- Purpose: bring the light of three status lamps on a circuit board up to three cross-shaped windows in the shell above, and fill those windows.
- Datum: z from the board's top face, x from the centre plane, y toward the tail.
- Lamps: at x 0, y 14.4, 18.6 and 22.8, each under 1.6 mm tall.
- Windows: straight above the lamps, 4.2 mm across x and 3.3 mm along y, with bars 1.3 mm wide. The shell is 1.2 mm thick; its outer face falls from z 10.8 at the first window to 9.6 at the last.
- Shell pegs: 1.5 mm across, at x ±4.2, y 18.6, pointing down to z 6.2 from shoulders at z 7.2.
- Room: x ±9, y 11 to 27.
- No load but a fingertip on the windows. The lamps should not be glaring.
- Yearly need: 200,000.

One piece for all three lamps saves handling three tiny plugs. Smoked polycarbonate passes the light, softens it and makes the windows look dark when off.

A plate 12 x 12.4 mm and 1.0 mm thick lies against the two shoulders. Its 1.6 mm holes fit over the pegs, which place all three crosses at once and give the glue a hold. A fingertip on a window pushes the plate away from the shoulders, so the glued pegs carry that push.

Below the plate, a round pipe over each lamp starts at 3.2 mm and narrows by 5° a side to about 2.4 mm. It stops 1.6 mm above the board, clear of the lamp. At 4.2 mm pitch the pipes stay 1 mm apart.

Above it, the crosses are 0.05 mm smaller all round than their windows and are cut to the shell's outer surface, so they finish flush. Pipes and crosses all taper away from the plate, and the tool opens and shuts without slides.

The part in CadQuery (millimetres):

```python
"""Light guide. z = 0 lies 51.4 mm below the board's top face, which is BOARD_TOP; x and y are as in the brief."""

import math
import cadquery as cq

THIN = 1.0  # covers and ribs
RIB_DRAFT = 0.6
BOARD_TOP = 51.4
# the shell's outside above the guide: y, and the height of its crown there
CROWN = [
    (8.6897, 62.8441),
    (12.6207, 62.3741),
    (16.5517, 61.8393),
    (20.4828, 61.2660),
    (24.4138, 60.6407),
    (28.3448, 59.8616),
]
CROWN_R = 90  # across the crown
PEG_D = 1.5
STATUS_Y, STATUS_CROSS = [14.4, 18.6, 22.8], (4.2, 3.3, 1.3)  # windows: across, along, bar
GUIDE = dict(z=57.6, half=6, front=12.4, back=24.8, pegs=[(4.2, 0), (-4.2, 0)], pipe=3.2)  # light guide; pegs from its middle


def tan(degrees):
    return math.tan(math.radians(degrees))


def crown_section(y, z, half=4, low=55):
    """A slice of the space under the shell's outside."""
    edge = z - CROWN_R + math.sqrt(CROWN_R**2 - half**2)
    return (
        cq.Workplane("XZ", origin=(0, y, 0))
        .moveTo(-half, low)
        .lineTo(half, low)
        .lineTo(half, edge)
        .threePointArc((0, z), (-half, edge))
        .close()
        .val()
    )


def bar(width, length, start, end):
    """One bar of a status cross; it narrows by RIB_DRAFT on the way up, with equal corner radii."""
    narrower = 2 * (end - start) * tan(RIB_DRAFT)
    foot = cq.Sketch().rect(width, length).vertices().fillet(0.3)
    head = cq.Sketch().rect(width - narrower, length - narrower).vertices().fillet(0.3)
    return (
        cq.Workplane("XY", origin=(0, 0, start))
        .placeSketch(foot, head.moved(cq.Location(cq.Vector(0, 0, end - start))))
        .loft(ruled=True)
    )


g = GUIDE
middle = (g["front"] + g["back"]) / 2

# plate with its peg holes
guide = (
    cq.Workplane("XY", origin=(0, middle, g["z"]))
    .rect(2 * g["half"], g["back"] - g["front"])
    .extrude(THIN)
    .edges("|Z")
    .fillet(1)
    .faces(">Z")
    .workplane(origin=(0, middle, 0))
    .pushPoints(g["pegs"])
    .hole(PEG_D + 0.1)
)

# light pipes down to the board, and crosses up to the shell's outside
pipe_length = g["z"] - (BOARD_TOP + 1.6)
across, along, width = (size - 0.1 for size in STATUS_CROSS)
top = g["z"] + THIN
cross = bar(across, width, top, 64).union(bar(width, along, top, 64))
under_shell = cq.Workplane(obj=cq.Solid.makeLoft([crown_section(y, z) for y, z in CROWN]))

for y in STATUS_Y:
    pipe = cq.Solid.makeCone(
        g["pipe"] / 2,
        g["pipe"] / 2 - pipe_length * tan(5),
        pipe_length,
        cq.Vector(0, y, g["z"]),
        cq.Vector(0, 0, -1),
    )
    guide = guide.union(cq.Workplane(obj=pipe))
    guide = guide.union(cross.translate((0, y, 0)).intersect(under_shell))

result = guide
```
